- Pushes a transceiver module forward out of its cage when its lock is released.
- Measured forward (x) from the outer face of the cage's rear wall, sideways (y) from the centre plane and up (z) from the cage floor.
- Rear wall: flat seat at x = 0.55, from y = -1.6 to 1.35. A claw in it, 1.0 wide and 0.25 thick, can pass forward at z = 1.6 to 2.2 and be laid down flat.
- Module's rear face: x = 1.45 when locked, 1.65 for the shortest, 1.1 for the longest pushed home. It is 13.55 wide; only its top 3.25 mm may be touched, z = 5.3 to 8.55, or up to 0.4 higher.
- Two stops hang from the roof to z = 8.25, at y = 2.0 to 4.8 each side, rear faces at x = 0.80.
- Side walls at y = ±7.0, roof at z = 8.95.
- Push: 10 to 22 N, over at least 0.7 mm.
- -55 to 105 °C; 1,000,000 a year.

With the longest module home, only 0.55 mm is left in front of the seat, so a coil spring cannot fit. A leaf can: extra-hard 301, 0.18 mm thick, yielding at 1350 MPa.

Two wings sweep forward from a flat middle to x = 2.50. A locked module bends them back 1.05 mm, the shortest 0.85 mm. Each wing tapers from 8.35 mm high at its root to 0.8 mm at its tip, which spreads the bending along it. The tips lie at z = 5.75 to 6.55, on the permitted part of a locked module at either ride height. The longest one, pushed home, may touch the wings lower down; this must be tested.

The force is estimated at 12 to 19 N and is to be tested. At 19 N the root sees 9.5 N x 4.9 mm / 0.045 mm³ = 1030 MPa.

A 1.3 x 0.6 mm slot takes the claw in the middle. The spring is stamped with the strip running along the wings, so its 0.72 mm radius bends lie across the grain.

The part in CadQuery (millimetres):

```python
"""Kick-out spring."""

import math

import cadquery as cq

T = 0.25  # strip of shell and bottom plate
EASE = 0.15
LENGTH = 48.8
HEIGHT = 8.95
JOGGLE_STEP = T + 0.05
LAP_X = T + JOGGLE_STEP  # the face of the rear wall's flat seat
CLAW_W = 1
CLAW_L = 2.2
LEAF_T, LEAF_BOTTOM, LEAF_TOP = 0.18, 0.1, 8.45
CLAW_SLOT_W, CLAW_SLOT_H = CLAW_W + 2 * EASE, 0.6
WING_ROOT, WING_TIP_Z, WING_TIP_W = 1.3, 6.15, 0.8
WING = [WING_ROOT, (15, 4 * LEAF_T), 2.4, (11, 4 * LEAF_T), 2.45]


def path(start, heading, steps, t, left=0):
    """The joints of a bent strip's middle line that leaves start toward heading, or of a line so far to its left."""
    way = math.radians(heading)
    x = start[0] - left * math.sin(way)
    y = start[1] + left * math.cos(way)
    points = [(x, y)]
    for step in steps:
        if isinstance(step, tuple):
            turned = way + math.radians(step[0])
            radius = step[1] + t / 2 - left
            x += radius * (math.sin(turned) - math.sin(way))
            y += radius * (math.cos(way) - math.cos(turned))
            way = turned
        else:
            x += step * math.cos(way)
            y += step * math.sin(way)
        points.append((x, y))
    return points


def wing_edge(tip):
    """Half of the kick-out spring's edge in y and z, from its bottom round a wing to its top."""
    return [(WING_ROOT, LEAF_BOTTOM), (tip, WING_TIP_Z - WING_TIP_W / 2),
            (tip, WING_TIP_Z + WING_TIP_W / 2), (WING_ROOT, LEAF_TOP)]


# Its plan, trimmed to its outline
outer, inner = (path((LAP_X + LEAF_T / 2, 0), -90, WING, LEAF_T, left) for left in (-LEAF_T / 2, LEAF_T / 2))
leaf = (
    cq.Workplane("XY")
    .moveTo(*outer[0])
    .lineTo(*outer[1])
    .tangentArcPoint(outer[2], relative=False)
    .lineTo(*outer[3])
    .tangentArcPoint(outer[4], relative=False)
    .lineTo(*outer[5])
    .lineTo(*inner[5])
    .lineTo(*inner[4])
    .tangentArcPoint(inner[3], relative=False)
    .lineTo(*inner[2])
    .tangentArcPoint(inner[1], relative=False)
    .lineTo(*inner[0])
    .close()
    .extrude(HEIGHT)
    .mirror("XZ", union=True)
)

edge = wing_edge(-outer[-1][1])
outline = (
    cq.Workplane("YZ")
    .polyline(edge + [(-y, z) for y, z in reversed(edge)])
    .close()
    .extrude(LENGTH)
    .edges("|X")
    .edges("<Y or >Y")
    .fillet(EASE)
)
claw_slot = (
    cq.Workplane("YZ", origin=(0, 0, CLAW_L - CLAW_SLOT_H / 2))
    .rect(CLAW_SLOT_W, CLAW_SLOT_H)
    .extrude(LENGTH)
    .edges("|X")
    .fillet(EASE)
)

result = leaf.intersect(outline).cut(claw_slot)
```
